Four lifting screws have to turn in exact step from one motor. This gear sits in the middle and links them.

The screws and the motor shaft all stand on a circle of 282 mm radius round its axis. Each carries a gear of module 3 with 40 teeth, 20 wide. The gear runs on a sealed ball bearing, 150 × 190 × 20, whose inner ring is fixed to a hub. Taking the bearing's lower face as zero, the mating teeth lie from 3 to 23. A motor plate hangs at 30, and its 20 mm pillars stand 242 from the axis.

At its current limit, the motor puts 82 N m into its 40-tooth gear. Speed is about 100 rpm at the screws, with open grease. 200 a year; keep it light.

The centre distance fixes the teeth: 2 × 282 / 3 − 40 = 148. Over the tips the gear measures 450, which passes the pillars with 7 to spare.

The tooth force is 82 N m / 60 mm = 1370 N. Bending at the root is about 1370 / (20 × 3 × 0.45) = 51 MPa, easy for hardened 42CrMo4. Torque enters and leaves at the rim, so the middle only has to hold the rim round and take the motor gear's push to the bearing. With the load even on the four screws, their pushes cancel, and that leaves 1370 / cos 20° = 1460 N. Six spokes, 22 wide, are enough, and the windows between them take out most of the weight. About 15 mm of rim is left under the teeth.

The bearing is pressed into a 189.96 seat from below, against a 3 mm lip at the top.

The blank is laser-cut from plate, the seat milled, then the teeth are hobbed. A 6.6 hole in each spoke bolts it to the fixtures. The seat is ground after hardening.

The part in CadQuery (millimetres):

```python
"""Centre gear. z is the height above the floor: the bearing's lower face, the brief's zero, is at z = 92."""

import math
import cadquery as cq

LIFT_MODULE = 3
CENTRE_TEETH = 148
GEAR_W = 20
BACKLASH = 0.15
GEAR_Z = 95
RACE_D = 190
RACE_W = 20
RACE_Z = 92
RACE_SEAT = RACE_D - 0.04
SPOKE_R, SPOKE_W, SPOKES = (112, 203), 22, 6
CLEAR = {3: 3.4, 4: 4.5, 5: 5.5, 6: 6.6, 8: 9, 10: 11}
LEAD_IN = 0.6


def polar(r, degrees):
    return r * math.cos(math.radians(degrees)), r * math.sin(math.radians(degrees))


def ring_of(diameter, count, start=0):
    return [polar(diameter / 2, start + 360 * k / count) for k in range(count)]


def gear_outline(module, teeth):
    """Involute teeth of 20 degrees, the first on +x."""
    pitch_r = module * teeth / 2
    base, tip, root, blend = pitch_r * math.cos(math.radians(20)), pitch_r + module, pitch_r - 1.25 * module, (0.4 if teeth < 25 else 0.3) * module

    def half(r):  # half a tooth's angle at radius r
        involute = lambda a: math.tan(a) - a
        return math.degrees((math.pi * module - 2 * BACKLASH) / (4 * pitch_r) + involute(math.radians(20)) - involute(math.acos(min(base / r, 1))))

    low = root + blend
    flank = [(r, half(r)) for r in (low + (tip - low) * k / 5 for k in range(6))]
    foot = half(low) + math.degrees(blend / root)
    mid = (root + 0.35 * blend, half(low) + 0.35 * (foot - half(low)))
    arc, spline = cq.Edge.makeThreePointArc, cq.Edge.makeSpline
    edges = []
    for k in range(teeth):
        at = lambda r, a: cq.Vector(*polar(r, a + 360 * k / teeth))
        edges += [
            arc(at(root, -foot), at(mid[0], -mid[1]), at(low, -half(low))),
            spline([at(r, -a) for r, a in flank]),
            arc(at(tip, -half(tip)), at(tip, 0), at(tip, half(tip))),
            spline([at(r, a) for r, a in reversed(flank)]),
            arc(at(low, half(low)), at(*mid), at(root, foot)),
            arc(at(root, foot), at(root, 180 / teeth), at(root, 360 / teeth - foot)),
        ]
    return cq.Wire.assembleEdges(edges)


GEAR_TOP = GEAR_Z + GEAR_W
RACE_TOP = RACE_Z + RACE_W
RACE_LIP = RACE_D - 10
SPOKE_HOLES = ring_of(sum(SPOKE_R), SPOKES)  # they bolt the blank to its fixtures


def spoke_windows():
    return (
        cq.Sketch()
        .circle(SPOKE_R[1])
        .circle(SPOKE_R[0], mode="s")
        .parray(sum(SPOKE_R) / 2, 0, 360, SPOKES)
        .rect(SPOKE_R[1], SPOKE_W, mode="s")
        .reset()
        .vertices()
        .fillet(12)
    )


outline = gear_outline(LIFT_MODULE, CENTRE_TEETH).moved(cq.Location((0, 0, GEAR_Z)))
windows = cq.Workplane("XY").placeSketch(spoke_windows()).extrude(GEAR_TOP + 1)

gear = (
    cq.Workplane("XY", origin=(0, 0, GEAR_Z))
    .add(outline)
    .toPending()
    .extrude(GEAR_W)
    .cut(windows)
    .faces(">Z")
    .workplane(origin=(0, 0, GEAR_TOP))
    .pushPoints(SPOKE_HOLES)
    .hole(CLEAR[6])
    .faces("<Z")
    .workplane(origin=(0, 0, GEAR_Z))
    .cboreHole(RACE_LIP, RACE_SEAT, RACE_TOP - GEAR_Z)
    .edges(cq.selectors.NearestToPointSelector((0, 0, GEAR_Z)))
    .chamfer(LEAD_IN)
)

result = gear
```
